- Bolts onto a chuck jaw so that the chuck can grip flanges from 200 to 280 mm across.
- Datum: chuck axis and table face, with the jaw in its middle position; r outward, z up.
- Jaw: 16 mm wide. Its seat is at z = 35.5, from r = 76 to 115. Inside r = 76 it rises to z = 52.
- Threads in the seat: two M6 at r = 86 and 104, 9 mm deep.
- Travel from this position: 43 mm inward, 24 mm outward.
- The flange rests level with the jaw's top at z = 52 and is gripped up to 20 mm above that.
- Load: 700 N outward on the gripping face.
- Taken off and refitted by the user; spatter and grit.
- Needed: 900 a year.

A gripping face at r = 134 travels from 91 to 158 mm radius, so it covers 182 to 316 mm and leaves room at both ends of the asked range.

The part is an L milled from 42CrMo4, then nitrided and ground, because its faces rub on work and grit. Its foot fills the jaw's step, runs on to r = 150 and finishes at z = 52, so the flange rests on jaw and foot alike. The post is 16 mm thick and rises to z = 75.

With 700 N at its very top, the post's root sees 700 x 23 = 16 N m, about 26 MPa. The same force tips the foot over the jaw's outer end and pulls the inner screw with about 830 N, which M6 carries easily. Counterbores 7.5 mm deep sink the screw heads below the resting face and leave 9 mm of foot under them. The post is bevelled on both its inner and outer ends.

The model, in CadQuery:

```python
"""Extension jaw."""

from math import radians, tan
import cadquery as cq

CLEAR = {3: 3.4, 4: 4.5, 5: 5.5, 6: 6.6, 8: 9, 10: 11}  # ISO 273 clearance holes
JAW_W = 16
JAW_STEP = 76
JAW_FLAT = 10
JAW_SEAT = 35.5
JAW_TOP = 52
JAW_BEVEL = (JAW_W - JAW_FLAT) / 2 * tan(radians(30))
POST_FROM, POST_TO, POST_TOP, JAW_SCREWS, JAW_GRIP = 134, 150, 75, [(86, 0), (104, 0)], 9


def jaw_plan(start, end, bevelled):
    """A jaw seen from above; the ends that grip are bevelled at 120 degrees."""
    half = []
    for x, inward in ((start, 1), (end, -1)):
        half += [(x, -JAW_FLAT / 2), (x + inward * JAW_BEVEL, -JAW_W / 2)][::inward] if x in bevelled else [(x, -JAW_W / 2)]
    return half + [(x, -y) for x, y in reversed(half)]


post = (
    cq.Workplane("XY", origin=(0, 0, JAW_TOP))
    .polyline(jaw_plan(POST_FROM, POST_TO, [POST_FROM, POST_TO]))
    .close()
    .extrude(POST_TOP - JAW_TOP)
)

body = (
    cq.Workplane("XY", origin=(0, 0, JAW_SEAT))
    .polyline(jaw_plan(JAW_STEP, POST_TO, [POST_TO]))
    .close()
    .extrude(JAW_TOP - JAW_SEAT)
    .union(post)
    .copyWorkplane(cq.Workplane("XY", origin=(0, 0, JAW_TOP)))
    .pushPoints(JAW_SCREWS)
    .cboreHole(CLEAR[6], 11, JAW_TOP - JAW_SEAT - JAW_GRIP)
)

result = body
```
